An 11 kg battery slides sideways into a robot's bay, and at each end something must hold it against knocks of 2 g, yet come away by hand when the pack is changed. Its end face is 184 mm wide and starts 5 mm above the bay's steel floor, with a handle standing out 67 mm above the floor; the floor has two M4 threads for thumb screws, 20 mm out from that face and 25 mm either side of the middle. Runners stand 60 mm either side of the middle, a sill crosses the floor 57 mm out, packs vary by a millimetre or two in length, and 400 are needed a year.

Eleven kilograms at 2 g push with 216 N. A folded angle takes this with its upright leg against the pack and its foot under the two thumb screws.

The upright is 45 mm high, which gives 40 mm of contact and stays well under the handle. With the push in the middle of that contact, 216 N × 24 mm bends a section 90 × 2 mm to 86 MPa, so 2 mm S235 is enough. A width of 90 mm passes between the runners, and the 32 mm foot ends short of the sill.

The screw holes are slots, 8 × 4.5 mm, pointing at the battery. The retainer is pushed up against each pack before the screws are tightened, so a shorter or longer pack doesn't rattle. If a hard knock makes it slip, the slots' ends stop it within 4 mm. Laser and one fold make it.

The model, in build123d:

```python
"""Battery retainer."""

from functools import cache
from build123d import *

CLEAR = {3: 3.4, 4: 4.5, 5: 5.5, 6: 6.6, 8: 8.4}
TUB_T = 2
RETAINER_W, RETAINER_FOOT, RETAINER_H, RETAINER_SCREW, RETAINER_SLOT = 90, 32, 45, (25, 20), 8
BOTH = (1, -1)


def pair(at, dx, dy=0):
    return [(at[0] + s * dx / 2, at[1] + s * dy / 2) for s in BOTH]


def to_left(line):
    """For each point of a line in the plane, the step to the line that runs 1 mm to its left; and the same for each stretch."""
    lefts = [Vector(a[1] - b[1], b[0] - a[0]).normalized() for a, b in zip(line, line[1:])]
    return [lefts[0], *((a + b) / (1 + a.dot(b)) for a, b in zip(lefts, lefts[1:])), lefts[-1]], lefts


def folded(line, thickness, radius, skip=0):
    """The section of a bent sheet whose metal lies to the left of the line, from skip away; radius: inside, one or one a bend."""
    points, (mitres, lefts) = [Vector(p) for p in line], to_left(line)
    near, far = ([p + m * offset for p, m in zip(points, mitres)] for offset in (skip, skip + thickness))
    radii = radius if isinstance(radius, list) else [radius] * (len(line) - 2)
    with BuildSketch() as sheet:
        Polygon(*near, *far[::-1], align=None)
        for k, r in enumerate(radii, 1):
            inner, outer = (far, near) if lefts[k - 1].cross(lefts[k]).Z > 0 else (near, far)
            fillet(sheet.vertices().sort_by_distance(inner[k])[0], r)
            fillet(sheet.vertices().sort_by_distance(outer[k])[0], r + thickness)
    return sheet.sketch


@cache
def make_battery_retainer():
    with BuildPart() as retainer:
        extrude(Plane.YZ * folded([(0, RETAINER_H), (0, 0), (RETAINER_FOOT, 0)], TUB_T, TUB_T), RETAINER_W / 2, both=True)
        with BuildSketch():  # slots, so that it is set against the battery
            with Locations(*pair((0, RETAINER_SCREW[1]), 2 * RETAINER_SCREW[0])):
                SlotOverall(RETAINER_SLOT, CLEAR[4], rotation=90)
        extrude(amount=TUB_T, mode=Mode.SUBTRACT)
    return retainer.part


result = make_battery_retainer()
```
